- Cushions the back of a patient's hand against the hard underside of a therapy glove; 200 needed a year.
- It lies on a hollow arch of radius 80 mm. Datum: the crown of the arch at the knuckles, x toward the fingertips, s round the arch toward the little finger.
- The arch is backed from about x 0 to -113, and from s -35 to 57 at its widest. Its front edge runs back to about x -17 on the little finger's side. Its rear corners are cut away toward the wrist.
- Four screws hold the underside on, with heads of 4.2 mm in recesses of 4.8, at (x,s) = (-32,-29), (-50,41), (-89,-15) and (-92,30). All four stand parallel to the arch's radius at its crown. A clinic must reach them with a screwdriver without peeling anything off.
- Bare skin, sweat, disinfectant wipes.
- Strap tension presses it on the hand, some 20 N spread over its area.

Sweat and wipes ask for a foam that doesn't soak, so this is closed-cell sheet, 2 mm thick and self-adhesive. It is cut flat by laser, which suits outlines that change with hand size, and it bends to the 80 mm arch as it is stuck on.

The outline covers most of the backed area but stays inside its edges, where a foam edge would catch and peel. Its corners are rounded to 8 mm for the same reason. At the wrist it narrows with the arch.

Four holes lie over the screws. They are cut square to the foam, which slopes away from the screws' direction, so each is narrower along its screw. Three are 6 mm and still leave 4.8 mm or more, which passes the 4.2 mm heads with room for a driver that is a little off line.

The hole at x -50 is 7 mm. There the foam slopes by 30°, and a 6 mm hole would leave 6 cos 30° - 2 sin 30° = 4.2 mm, no more than the head itself; 7 mm leaves 5.1 mm. The edge beside it has its corners at (x,s) = (-90,42) and (-17,50), far enough out to leave 2 mm of foam. So the underside comes off with its foam in place.

Those 2 mm between the hole at x -50 and the edge are the weakest spot when the liner is handled before it is stuck down: the next, at x -32, has 2.4 mm.

The model, in build123d:

```python
"""Liner."""

import functools
import math
from build123d import *

PALM_R, PALM_Y, PALM_TOP = 80, -12, -18.5  # the arch that lies on the back of the hand
LINER_T, LINER_R = 2, 8
LINER_HOLES = [6, 7, 6, 6]  # one for each of the lower shell's screws; the second is wider, as the foam slopes most there
LINER_EDGE = [(-3, -34), (-62, -34), (-108, -13), (-108, 30), (-90, 42), (-17, 50)]  # x, and round the arch
SHELL_SCREWS = [(-32, -40), (-50, 27), (-89, -26.5), (-92, 17)]


def post(x, y, z0, z1, d):
    return Solid.make_cylinder(d / 2, z1 - z0, Plane((x, y, z0)))


def palm(grow=0):
    """The arch of the back of the hand."""
    return Solid.make_cylinder(PALM_R + grow, 150, Plane((-135, PALM_Y, PALM_TOP - PALM_R), z_dir=(1, 0, 0)))


def liner_holes():
    """Over the lower shell's screws: x, and round the arch."""
    middle = PALM_R - LINER_T / 2
    return [(x, middle * math.asin((y - PALM_Y) / middle)) for x, y in SHELL_SCREWS]


def liner_outline():
    with BuildSketch() as outline:
        Polygon(*LINER_EDGE[::-1], align=None)
        fillet(outline.vertices(), LINER_R)
    return outline.sketch


@functools.cache
def make_liner():  # its origin lies on the crown of the arch
    def spread(r):
        edges = [Edge.make_spline([Vector(p.X, r * math.tan(p.Y / (PALM_R - LINER_T / 2)), r - PALM_R) for p in e.positions([i / 6 for i in range(7)])], parameters=list(range(7)))
                 for e in liner_outline().wire().order_edges()]
        return Wire(edges)

    with BuildPart() as liner:
        add(Pos(0, -PALM_Y, -PALM_TOP) * (palm() - palm(-LINER_T)))
        add(Solid.make_loft([spread(0.7 * PALM_R), spread(1.1 * PALM_R)], ruled=True), mode=Mode.INTERSECT)
        for (x, round_arch), d in zip(liner_holes(), LINER_HOLES):
            add(Pos(x, 0, -PALM_R) * Rot(-math.degrees(round_arch / (PALM_R - LINER_T / 2)), 0, 0) * post(0, 0, PALM_R - 5, PALM_R + 1, d), mode=Mode.SUBTRACT)
    return liner.part


result = make_liner()
```
